- Leads sludge straight up from a pump's cover to a pipe that leans back.
- Datum: the top face of the cover. Its outlet is a hole of 95.6.
- The leaning pipe is 101.6 outside and 95.6 inside, and rises at 45°. Its axis meets this part's axis 161.4 above the datum.
- Flow: 100 m³/h with solids to 40, at up to 2.5 bar.
- A hose hangs on the leaning pipe's far end with 300 N, up to 172 to one side of this part's axis.
- Corrosive, gritty liquor inside and out; no ledge that catches straw.
- 30 a year.

Straw hangs on any step, so the pipe keeps the neighbours' bore all the way: 101.6 tube with a 3 mm wall, 95.6 inside.

The turn of 45° is shared by two equal mitres. This end is cut at 22.5°, so both pipes show the same oval and meet edge to edge for the weld. Along the axis it is 161.4 long; the long side is about 182 and the short one 140. A bought bend would add a second weld for little gain at this flow.

Strength isn't the limit. The pressure gives 0.25 × 101.6/(2 × 3) = 4 MPa, and the hose's 300 N × 172 mm bends the tube with about 2 MPa. The wall is there for welding and for wear.

It is 316 tube, sawn square at the foot and mitred at the top, and welded at both ends.

CAD program (build123d, mm):

```python
"""Riser."""

from functools import cache
from build123d import *

TUBE_WALL = 3
PIVOT_Z = 105
PIPE_D = 101.6
ELBOW_R = 100
BED_T = 10
BED_Z = PIVOT_Z + ELBOW_R + BED_T
VOLUTE_H = 82
COVER_T = 15
STOP_WASHER = (10.5, 18, 1.6)
COVER_Z = BED_Z + VOLUTE_H + STOP_WASHER[2]
STUB_ANGLE = 45
RISER_Z = 475
RISER_L = RISER_Z - COVER_Z - COVER_T


def holes(diameter, *centres):
    with Locations(*centres):
        Circle(diameter / 2, mode=Mode.SUBTRACT)


def tube(diameter, length):
    with BuildPart() as piece:
        with BuildSketch():
            Circle(diameter / 2)
            holes(diameter - 2 * TUBE_WALL, (0, 0))
        extrude(amount=length)
    return piece.part


def mitred_pipe(length):
    with BuildPart() as pipe:
        add(tube(PIPE_D, length + PIPE_D))
        split(bisect_by=Plane(Location((0, 0, length), (0, (90 - STUB_ANGLE) / 2, 0))), keep=Keep.BOTTOM)
    return pipe.part


@cache
def make_riser():
    return mitred_pipe(RISER_L)


result = make_riser()
```
